This part joins a robot vacuum's drive shaft to its soft tyre, which is moulded onto it and measures 70 mm across and 17 mm wide. Distances run inboard from the face of the arm that carries the wheel. The shaft ends in a hexagon 6.4 mm across flats, from 7.2 to 14.7 mm, with a hole in its end for a 2.9 mm thread-forming screw whose head is 2.4 mm high. Round the shaft the arm's bearing boss, 15.6 mm across, stands out 7 mm. The arm's face reaches only 17.4 mm from the axle, except toward the arm's pivot, where it runs on. The chassis wall lies at 19.4 mm. The wheel carries 11 N and at most 0.8 N m, and hair and grit should be kept from the bearing. Each robot has two such wheels, so 400,000 pieces are needed a year.

Torque comes in through a small hexagon and leaves through a wide rim, and loads are low. ABS is stiff enough, and tyre grades of TPE bond to it in the mould.

The rim is 60 mm across, which leaves 5 mm of rubber under the 70 mm tread. It starts 1 mm inboard of the arm's face and surrounds the bearing boss, but it can't keep hair out alone: except toward the pivot, a ring almost 11 mm wide stands open between arm and rim, and behind it only a 0.2 mm slit at the bearing boss's end would guard the shaft. So a collar surrounds the bearing boss, 17 mm across inside and 1.2 mm thick, from the web to 1 mm from the arm's face. Hair has to pass that gap and turn along the boss before it comes to the slit.

A web 1.8 mm thick lies just beyond the shaft's end, and the screw clamps it there. The screw's head sits in a recess 1.5 mm deep and still clears the chassis wall by 0.5 mm. The socket is 6.5 mm across flats and takes the hexagon's full 7.5 mm; its boss keeps about 1.6 mm of wall at the corners.

Six ribs 1.2 mm thick tie boss, collar and rim to the web. They stop 2 mm short of the arm's bearing boss. All features draw along the axle, so the mould simply opens in two.

CAD program (CadQuery, mm):

```python
"""Wheel hub. z runs along the axle: the arm's face lies at z = 0, and inboard is -z."""

import math
import cadquery as cq

DRAFT = 0.5
COVE = 0.8
CLEAR = 3.2
TYRE_W = 17
HUB_D = 60

HUB_Z = (-1 - TYRE_W, -1)

z0, z1 = HUB_Z
floor = -14.7
slope = math.tan(math.radians(DRAFT))
rim_slope = math.tan(math.radians(2 * DRAFT))
rim_r = HUB_D / 2 - 1.8

hub = (
    cq.Workplane("XZ")
    .polyline([
        (0, -16.5),
        (HUB_D / 2 - 2.2, -16.5),
        (HUB_D / 2 - 2.2, z0),
        (HUB_D / 2, z0),
        (HUB_D / 2 - (z1 - z0) * slope, z1),
        (rim_r, z1),
        (rim_r - (z1 - floor) * rim_slope, floor),
        # collar round the arm's bearing boss, against hair
        (9.7 - (floor + 15) * slope, floor),
        (9.7 - (z1 + 15) * slope, z1),
        (8.5, z1),
        (8.5 - (z1 - floor) * slope, floor),
        (5.4 - (floor + 15) * slope, floor),
        (5.4 - (-7.2 + 15) * slope, -7.2),
        (0, -7.2),
    ])
    .close()
    .revolve(360, (0, 0), (0, 1))
)
hub = hub.edges(
    cq.selectors.BoxSelector(
        (-HUB_D, -HUB_D, floor - 0.1), (HUB_D, HUB_D, floor + 0.1), boundingbox=True
    )
).fillet(COVE)

rib_start, rib_end = 5, HUB_D / 2 - 1.5
ribs = (
    cq.Workplane("XY", origin=(0, 0, -15))
    .polarArray((rib_start + rib_end) / 2, 0, 360, 6)
    .rect(rib_end - rib_start, 1.2)
    .extrude(6, taper=1)
)

hex_pocket = (
    cq.Workplane(cq.Plane(origin=(0, 0, -7.2), xDir=(0, 1, 0), normal=(0, 0, -1)))
    .polygon(6, 6.5 / math.cos(math.pi / 6))
    .extrude(7.5, taper=DRAFT)
)
screw_hole = cq.Workplane("XY", origin=(0, 0, -18)).circle(CLEAR / 2).extrude(4)

result = hub.union(ribs).cut(hex_pocket).cut(screw_hole)
```
